Four blades swing under this cover of a rotary mower, and it must contain what they throw, carry their bearing housing and let grass in at the front. From the cutter's axis and the housing's seat on top, the tips reach 350 mm out and the edges lie 75 mm down; the housing is 76 mm across with four M8 bolts on a 96 mm circle, which screw into a 10 mm steel plate of 200 x 140 mm welded under the top, beams and ribs welded on top stiffen it, a chute 542 mm wide joins flush, its roof 394 mm and its cheeks 400 mm behind, and a rubber flap 600 mm wide hangs in front on M6 bolts at 0, ±135 and ±270 mm, 26 mm down. Chassis plates stand 382 mm each side, with bolt heads 8 mm high on their inner faces, and the chassis's front beam crosses 490 mm ahead of the blade circle, 272 mm above the ground; the front must keep a boot at least 50 mm from the blades, tips run at 94 m/s in wet grass and stones, and 400 are made a year.

One blank of 3 mm S235, laser-cut and folded down on five edges, gives top, skirts, front lip and the walls beside the chute. At 400 a year a drawn pan would not repay its tool.

- It is 736 mm wide, which leaves 15 mm between tips and skirts, and 14 mm to the chassis plates, or 6 mm to their bolt heads.
- Side skirts and rear walls reach 84 mm down, 9 mm below the blades' edges, so a stone thrown level at them meets steel. If skirt and wall ended with their bends, they would stand 7 mm apart at the rear corners, and a small stone could fly out sideways. Below the bends both therefore reach 4.85 mm further, to 0.2 mm from each other. Each corner is welded shut, and the relief of the bends above it is filled with weld.
- The front lip is only 42 mm deep, so that standing grass can enter. The flap's bolts go through it. Stones thrown forward pass under the lip and meet only the rubber flap, which leaves (730 - 600) / 2 = 65 mm open at each end. The flap's designer is asked to make the flap and the strip that clamps it 720 mm wide, as wide as the lip, which leaves 5 mm.
- The front stands 415 mm from the axis, 65 mm beyond the blade circle. That holds off only a boot that the lip stops: the lip ends 33 mm above the lowest edges, and a toe can push the flap aside and slide under it to the blades. A standing person's shin meets the front beam first; with 250 mm of boot ahead of the shin, 490 - 250 = 240 mm remain to the blades. Legs that slide in flat under the beam are not held off, so people must keep clear while the cutter turns.
- The rear is open over the chute's width.

A 76.3 mm hole centres the housing. The plate under it and the ribs above take the cutter's load, which 3 mm sheet alone should not. Stone-throwing is to be tested. Until the wider flap and its strip are fitted, the front stays open by 65 mm at each end.

CAD program (FreeCAD, mm):

```python
"""Deck shell. The top with its skirts, front lip and rear walls folded down.
The cutter's axis stands at x = 200, y = 0, the housing's seat is z = 150, and the front faces -x."""

import math
import FreeCAD as App
import Part
from FreeCAD import Vector

CLEAR = {3: 3.4, 4: 4.5, 5: 5.5, 6: 6.6, 8: 9, 10: 11, 12: 13.5}  # ISO 273 clearance holes
HEAVY = 10
EDGE_BREAK = 0.3  # brushed off the cut edges of sheet that a hand meets and that is too large to tumble
FLAP_YS = (-270, -135, 0, 135, 270)
CUTTER_X = 200
DECK_T, DECK_TOP, DECK_XS, DECK_HALF, DECK_LOW, CHUTE_HALF = 3, 150, (-215, 600), 368, 66, 265
DECK_LIP = 108
FRONT_FLAP_Z = 124
HOUSING_D = 76
HOUSING_PCD = 96
SEAM_GAP = 0.15  # what each sheet stays short of a welded corner


def sin(a):
    return math.sin(math.radians(a))


def cos(a):
    return math.cos(math.radians(a))


def polar(r, a, about=(0, 0)):
    return (about[0] + r * cos(a), about[1] + r * sin(a))


def ring_of(d, angles):
    return [polar(d / 2, a) for a in angles]


CROSS = (45, 135, 225, 315)


def block(xs, ys, zs):
    (x0, x1), (y0, y1), (z0, z1) = sorted(xs), sorted(ys), sorted(zs)
    return Part.makeBox(x1 - x0, y1 - y0, z1 - z0, Vector(x0, y0, z0))


def flange(a, b, normal, t, r, high, gap=0):
    """A flange on the edge a to b of a sheet's middle plane, which has the sheet on its left seen from normal. It rises along normal to high over that plane."""
    a, b, normal = Vector(*a), Vector(*b), Vector(*normal)
    length = (b - a).Length
    along = (b - a).normalize()
    out = along.cross(normal)
    bend = r + t / 2

    def point(u, v):
        return a + along * gap + out * u + normal * v

    def arc(radius, *angles):
        return Part.Arc(*[point(radius * sin(q), bend - radius * cos(q)) for q in angles]).toShape()

    shape = Part.Wire([
        arc(r + t, 0, 45, 90),
        Part.makeLine(point(r + t, bend), point(r + t, high)),
        Part.makeLine(point(r + t, high), point(r, high)),
        Part.makeLine(point(r, high), point(r, bend)),
        arc(r, 90, 45, 0),
        Part.makeLine(point(0, t / 2), point(0, -t / 2)),
    ])
    return Part.Face(shape).extrude(along * (length - 2 * gap))


DECK_UNDER = DECK_TOP - DECK_T
HOUSING_BOLTS = ring_of(HOUSING_PCD, CROSS)
edge = EDGE_BREAK

z, down, bend = DECK_TOP - DECK_T / 2, (0, 0, -1), 2 * DECK_T
front, rear, half = DECK_XS[0] + bend, DECK_XS[1] - bend, DECK_HALF - bend
deck = block((front, rear), (-half, half), (DECK_UNDER, DECK_TOP))
walls = [
    flange((front, -half, z), (front, half, z), down, DECK_T, DECK_T, z - DECK_LIP, 2),
    flange((front, half, z), (rear, half, z), down, DECK_T, DECK_T, z - DECK_LOW, 2),
    flange((rear, -half, z), (front, -half, z), down, DECK_T, DECK_T, z - DECK_LOW, 2),
    flange((rear, half, z), (rear, CHUTE_HALF, z), down, DECK_T, DECK_T, z - DECK_LOW, 2),
    flange((rear, -CHUTE_HALF, z), (rear, -half, z), down, DECK_T, DECK_T, z - DECK_LOW, 2),
]
for s in (-1, 1):  # below their bends, skirt and rear wall reach on until they meet; the corners are welded shut, and the beads are left out
    x, y, zs = DECK_XS[1] - DECK_T, DECK_HALF - DECK_T, (DECK_LOW, z - bend)
    walls.append(block((rear - HEAVY, x - SEAM_GAP), (s * y, s * DECK_HALF), zs))
    walls.append(block((x, DECK_XS[1]), (s * (half - HEAVY), s * (y - SEAM_GAP)), zs))
shell = deck.multiFuse(walls).removeSplitter()

holes = [Part.makeCylinder(HOUSING_D / 2 + 0.15, DECK_T, Vector(CUTTER_X, 0, DECK_UNDER))]
for x, y in HOUSING_BOLTS:
    holes.append(Part.makeCylinder(CLEAR[8] / 2, DECK_T, Vector(CUTTER_X + x, y, DECK_UNDER)))
for y in FLAP_YS:
    holes.append(Part.makeCylinder(CLEAR[6] / 2, 4 * DECK_T, Vector(DECK_XS[0] - 2 * DECK_T, y, FRONT_FLAP_Z), Vector(1, 0, 0)))
shell = shell.cut(holes).removeSplitter()

# the cut edges on both sides of the sheet, but for the seams with the chute, and at the corners
low = [e for e in shell.Edges if e.Length > HEAVY and min(abs(e.CenterOfMass.z - h) for h in (DECK_LOW, DECK_LIP)) < 0.01]
upright = [e for e in shell.Edges if e.BoundBox.ZLength > HEAVY and e.CenterOfMass.x < front + HEAVY]
result = shell.makeChamfer(edge, low + upright)
Part.show(result)
```
